- Needed: 600 a year, two for each clean bench.
- Job: strengthens the floor of a hollow leg, folded from 1.2 mm steel, where a castor and a levelling foot screw in at each end.
- Room inside the leg: 723.6 x 67.6 mm, with an inside bend radius of 1.2 mm along the floor's outer edge.
- The four M12 stems stand on the leg's centreline, 60, 160, 632 and 712 mm behind its outer front face. The first and third are castors.
- Each stem has a DIN 929 weld nut on top of this part, with a collar 14.7 mm across and 1.4 high pointing down.
- Loads: up to 690 N on one castor when another hangs over a dip, acting 22 mm off the stem's axis; up to 1200 N on one foot when the loaded bench is pushed at the top.

A castor does more than push up. Its wheel trails by 22 mm, so 690 N also twists the stem with 690 x 0.022 = 15 N·m, and the leg's thin floor alone would have to take that. A steel plate 3.04 mm thick, welded inside, spreads it over the floor.

One plate serves all four stems, which fixes their spacing in a single laser cut and leaves one piece to place. It measures 720 x 62 mm. That is about 2 mm short of the walls at the ends and 3 mm at the sides, so it lies flat without riding up on the bend radius.

The four holes are 14.8 mm, a close fit on the nuts' collars, so each nut centres itself before welding. The collar is shorter than the plate is thick and does not touch the leg's floor. The rearmost hole keeps 3.6 mm of metal to the end.

The part in OpenSCAD (millimetres):

```openscad
// Sole. y = 0 lies 90 mm in front of the leg's outer front face, and y runs back.

$fn = 96;

PLATE_T = 3.04;
LEG_W = 70;
LEG_Y = 90;
BACK_Y = 816;
CASTOR_YS = [150, 722];
FOOT_YS = [250, 802];
NUT_PILOT = 14.8;

module rounded_rectangle(width, height, r) {
    offset(r = r)
        square([width - 2 * r, height - 2 * r], center = true);
}

module sole() {
    linear_extrude(height = PLATE_T)
        difference() {
            translate([0, (LEG_Y + BACK_Y) / 2])
                rounded_rectangle(LEG_W - 8, BACK_Y - LEG_Y - 6, 3);
            for (y = concat(CASTOR_YS, FOOT_YS))
                translate([0, y])
                    circle(d = NUT_PILOT);
        }
}

sole();
```
